- Job: anchors one screw and one locating dowel in the back of a carbon wafer chuck pad, which cannot hold threads itself.
- It sits in the carbon (4.5 to 8 ppm/K), flush with the back. Air grooves run 9.2 mm below the back.
- From the screw's axis at the pad's back:
  - M4 screw, reaching 5.1 mm in, tightened to 1 N m, about 1,250 N of pull
  - 3 mm dowel, 6 mm toward the pad's centre, reaching 3 mm in; it must slide in with hardly any play
  - an aluminium foot bears on the face, 9 mm wide, from 8.6 mm inward to 4.5 mm outward
- Sideways load on the whole pad: 40 N.
- 120 a year, for cleanroom use at 18 to 28 °C.

The foot should press on metal only, so that the screw's pull closes between foot and insert and stays out of the carbon. A plate 20 mm long and 16 wide, centred on the screw, covers the whole foot. It also leaves 2.5 mm of steel on either side of the dowel hole along its length.

Six millimetres of thickness holds all 5.1 mm of engaged thread. Stainless 430 grows about 10.5 ppm/K, closer to carbon than 304 does.

The blank is milled from bar and tapped through. Its R2.5 corners suit a milled pocket, into which it is bonded. The dowel hole waits until the insert is bonded, because glue cannot place it closely enough. It is then drilled and reamed to 3.02 mm, which gives a 3 mm dowel about 0.02 of play. It stops at 4 mm, 1 mm past the dowel's end and still in steel. A 0.3 mm countersink leads the dowel in.

The part in CadQuery (millimetres):

```python
"""Dowel insert."""

import cadquery as cq

EDGE_BREAK = 0.3
PLATE_T, PLATE_CORNER = 6, 2.5  # thickness
INSERT = (20, 16)
SCREW_R = 103
SCREW_D = 4
DOWEL_R = 97
DOWEL_SLIP = 3.02
DOWEL_DEPTH = 4


result = (
    cq.Workplane("XY")
    .rect(*INSERT)
    .extrude(-PLATE_T)
    .edges("|Z")
    .fillet(PLATE_CORNER)
    .faces(">Z")
    .edges()
    .chamfer(EDGE_BREAK)
    .faces(">Z")
    .workplane(origin=(0, 0, 0))
    .hole(SCREW_D)
    .faces(">Z")
    .workplane(origin=(DOWEL_R - SCREW_R, 0, 0))
    .cskHole(DOWEL_SLIP, DOWEL_SLIP + 2 * EDGE_BREAK, 90, DOWEL_DEPTH)
)
```
